In a three-ring volume counter, one full turn of a ring must move the next by one digit of ten, and that ring must stay locked in between. One small wheel between each pair does this; 100,000 a year are needed. Heights are from the top of the lower ring's drum.
- Axle: a 1.5 mm steel dowel, 8.5 mm from the rings' axis.
- Lower ring: a gear of 20 teeth, module 0.6, tip radius 6.5, from 0 to 1.0.
- Upper ring: two teeth of the same form, from 1.15 to 3.4, and a plain rim of 6.5 radius from 2.5 to 3.4, with a gap at the teeth.
- The upper drum starts at 3.4.
- The rings are acetal. Loads are a few newtons, turned by hand and unlubricated.

One digit is two of the gear's twenty teeth, so each carry should move the wheel by two teeth. With eight teeth that is a quarter turn, after which the wheel looks the same again.

Every other tooth is short. All eight mesh with the gear and the carry teeth, but the short ones end at 1.95 mm, under the rim. The four long ones reach 3.1 mm. Between carries two of them straddle the rim and can't turn; at the gap one swings through.

The tip radius is 2.95 mm. The pitch radii add up to 8.4 mm on 8.5 mm centres, which leaves backlash for moulded teeth. The bore is 1.7 mm, and 0.3 mm is left under the upper drum.

PA6 is chosen so that unlike plastics run together. The steps all draw along the axis in a plain mould.

The part in CadQuery (millimetres):

```python
"""Pinion."""

import cadquery as cq

RING_PITCH = 6.2
DRUM_H = 2.8
PINION_TEETH, PINION_TOOTH, PINION_ROOT_R = 8, ((1.5, 0.35), (2.4, 0.42), (2.95, 0.15)), 1.65
RIM_H = 0.9
PINION_PLAY = 0.3
RING_GAP = RING_PITCH - DRUM_H
AXLE_D = 1.5


def mirrored(points):
    return [(x, -y) for x, y in reversed(points)]


def teeth(flank, count, height, first=0):
    """Teeth round the axis, from the three points of one flank."""
    back = mirrored(flank)
    tooth = (
        cq.Workplane("XY")
        .moveTo(*flank[0])
        .threePointArc(flank[1], flank[2])
        .lineTo(*back[0])
        .threePointArc(back[1], back[2])
        .close()
        .extrude(height)
    )
    return [tooth.rotate((0, 0, 0), (0, 0, 1), first + i * 360 / count) for i in range(count)]


height = RING_GAP - PINION_PLAY
low_teeth = teeth(PINION_TOOTH, PINION_TEETH // 2, height - RIM_H - 0.25)
full_teeth = teeth(PINION_TOOTH, PINION_TEETH // 2, height, 360 / PINION_TEETH)

result = cq.Workplane("XY").circle(PINION_ROOT_R).extrude(height)
for tooth in low_teeth + full_teeth:
    result = result.union(tooth)
result = result.cut(cq.Workplane("XY").circle(AXLE_D / 2 + 0.1).extrude(height))
```
